A light sensor that looks up through a vehicle's deck for a cart overhead needs a stand on a 64 mm wide cross beam. With the beam's top and its middle as datum, the M18 x 1 sensor stands upright on the centre line, 22 mm to the rear, with its face 150 mm up and 44 mm of thread below the face; M6 threads wait in the beam at ±60 mm, and a bundle of cables runs lengthwise under the stand, up to 35 mm high and 40 to each side. A gear motor begins 48 mm to the rear; the sensor weighs 25 g, but a hand may knock the stand with 50 N during service, and 30 a year are needed.

The weight is nothing, so a knock and the cables decide the shape. One strip of 3 mm S235, laser-cut, bent at foot and head and zinc plated, does the job with two screws.

Its upright stands 40 mm behind the beam's middle, 8 mm short of the motor. Feet and head both point forward from there, the feet to the M6 threads and the head to the sensor. An arch 96 mm wide and 36 high lets the cables through, so the bridge can be lifted off without unplugging them.

The arch leaves two legs, each 44 mm wide. A 50 N push at the head, 124 mm up, makes 6.2 N m, or about 47 MPa in the two legs. Above the arch the sheet tapers to a 44 mm head with an 18.5 mm hole. The hole's edge lies 2.75 mm from the start of the head's bend; 3 mm sheet wants about 6, or the bend pulls a hole cut beforehand out of round. So the flat pattern has only a 10 mm pilot there, whose edge keeps 7 mm from the bend, and it is drilled to 18.5 after bending and before plating. That costs one more operation on each bridge; the program draws the finished hole. The head lies 26 mm below the sensor's face, within its thread, so a nut on each side sets the height.

CAD program (CadQuery, mm):

```python
"""Sensor bridge. Holds the cart sensor under the deck and straddles the cables; its back lies at y = 0."""

import cadquery as cq

SIDES = (1, -1)
CLEAR = {3: 3.4, 4: 4.5, 5: 5.5, 6: 6.6, 8: 9}  # ISO 273 medium


def pair(x, y=0):
    return [(s * x, y) for s in SIDES]


CART_EYE_Y = 94
CROSS_Z = 76
BEAM_Y = 72
INNER_NUT_X = 60
BARREL_D = 18
BRIDGE_T, BRIDGE_Y, BRIDGE_TOP, BRIDGE_HALF_W, BRIDGE_HEAD, BRIDGE_FOOT, ARCH = 3, 112, 200, 92, (22, 34), 52, (48, 112)

tall, arch = BRIDGE_TOP - CROSS_Z, ARCH[1] - CROSS_Z

face = [(-BRIDGE_FOOT, 0), (0, 0), (0, tall), (-BRIDGE_HEAD[1], tall)]
back = [
    (-BRIDGE_HEAD[1], tall - BRIDGE_T),
    (-BRIDGE_T, tall - BRIDGE_T),
    (-BRIDGE_T, BRIDGE_T),
    (-BRIDGE_FOOT, BRIDGE_T),
]
sheet = (
    cq.Workplane("YZ")
    .polyline(face + back)
    .close()
    .extrude(BRIDGE_HALF_W, both=True)
    .edges("|X and >>Y[-2]")
    .fillet(BRIDGE_T)
    .edges("|X and >Y")
    .fillet(2 * BRIDGE_T)
)

half = [
    (ARCH[0], arch),
    (ARCH[0], -1),
    (BRIDGE_HALF_W, -1),
    (BRIDGE_HALF_W, arch + 10),
    (BRIDGE_HEAD[0], tall - 20),
    (BRIDGE_HEAD[0], tall + 1),
]
outline = (
    cq.Workplane("XZ")
    .polyline(half + [(-x, z) for x, z in half[::-1]])
    .close()
    .extrude(2 * BRIDGE_FOOT, both=True)
    .edges("|Y")
    .filter(lambda e: 0 < e.Center().z < tall)
    .fillet(6)
)

nut_holes = (
    cq.Workplane("XY")
    .pushPoints(pair(INNER_NUT_X, BEAM_Y - BRIDGE_Y))
    .circle(CLEAR[6] / 2)
    .extrude(BRIDGE_T)
)
# finished size: the laser cuts a 10 mm pilot, drilled out after bending
barrel_hole = (
    cq.Workplane("XY", origin=(0, CART_EYE_Y - BRIDGE_Y, tall))
    .circle((BARREL_D + 0.5) / 2)
    .extrude(-BRIDGE_T)
)

result = sheet.intersect(outline).cut(nut_holes).cut(barrel_hole)
```
